- Upright outside corner of a veneered wooden tissue box. It takes the knocks that would chip veneer there.
- It sits in a rebate 6.5 x 6.5 mm, 75 mm high from the table, in the end of a pine wall with its grain lengthwise, and in a matching notch in the 3 mm panel above.
- On both sides it meets veneer 1 mm thick, standing on the wall's faces; the outside must end up flush with it.
- At two of the four corners the box's sliding bottom comes out between the strips. There the lowest 9.5 mm has no end veneer, and the strip's side toward the opening stands free of the wall; the bottom's pull passes 0.5 mm from it.
- A top veneer is glued over its upper end later.
- The box should look like dark hardwood all round, and hands and sleeves touch the corner.
- Four to a box, 2,000 a year.

Solid mahogany takes a knock without a thin edge to lift, and it is dark enough to sit beside dark veneer.

The section follows from the rebate and the veneer: 6.5 + 1 = 7.5 mm square. The length is 75 + 3 = 78 mm, so that the top veneer closes over the end. The one outward edge is rounded to 1 mm, for hands and so that a knock doesn't land on a sharp arris.

Fitting a strip flush to two veneers at once would need close sizes on every piece. Instead it is crosscut from 8 mm square stock, 2 mm overlong at each end, glued in 0.5 mm proud on its outer faces, then levelled, rounded and varnished on the case.

Its grain stands across the wall's. Over 75 mm the pine may move about 0.6 mm with the seasons, which the glue line has to bear.

The model, in FreeCAD:

```python
"""Corner strip. The rounded edge points toward +x, +y."""

import FreeCAD as App
import Part
from FreeCAD import Vector

WALL_H = 75  # 66 clear over the bottom, for refills up to 64 high
PANEL_T = 3  # top panel and sliding bottom
BODY_H = WALL_H + PANEL_T
STRIP = 7.5
STRIP_R = 1

strip = Part.makeBox(STRIP, STRIP, BODY_H, Vector(-STRIP / 2, -STRIP / 2, 0))
corner = [e for e in strip.Edges if all(v.X > 0 and v.Y > 0 for v in e.Vertexes)]
result = strip.makeFillet(STRIP_R, corner)

Part.show(result)
```
